- Sets the distance between a brake's magnet face and its fixed plate; three are used in each brake, 30,000 a year.
- Between those faces lie an armature of 4.80 mm, a friction disc of 6.00 mm and an air gap of 0.15 mm. The magnet may fail to lift the armature if the gap grows by 0.09 mm; the armature and disc already use 0.03 mm of that, and wear needs at least 0.05 mm.
- An M4 screw runs through each one and clamps it.
- The armature slides along it in a notch 7.6 mm wide, and pushes sideways with up to 45 N.
- Dry, warm, some friction dust.

Length is what matters here: 4.80 + 6.00 + 0.15 = 10.95 mm. The allowance leaves ±0.01 mm for this piece, which no pressing or parting-off holds by itself. So the spacer is sintered as a plain tube close to size and its ends are ground, many at a time on a flat grinder. At 30,000 a year this wastes less steel than turning each one from bar.

The outside is 7.2 mm, which gives the armature 0.2 mm a side in its notch. The 4.2 mm bore passes an M4 screw with little play, so the three spacers stand where their threads are. The wall is 1.5 mm and the end face 27 mm², enough to take the screw's clamping force without sinking. The 45 N from the armature is small beside that clamp. There are no chamfers or flanges, so it can go in either way up.

The part in build123d (millimetres):

```python
"""Brake spacer."""

from build123d import *

AIR_GAP = 0.15
ARMATURE_T = 4.8
DISC_T = 6
SPACER_D, SPACER_BORE, SPACER_L = 7.2, 4.2, AIR_GAP + ARMATURE_T + DISC_T
outside = SPACER_D
bore = SPACER_BORE
length = SPACER_L
lead_in = 0.0

with BuildPart() as tube:
    with BuildSketch():
        Circle(outside / 2)
        Circle(bore / 2, mode=Mode.SUBTRACT)
    extrude(amount=length)
    if lead_in:
        chamfer(tube.edges().filter_by(GeomType.CIRCLE), lead_in)

result = tube.part
```
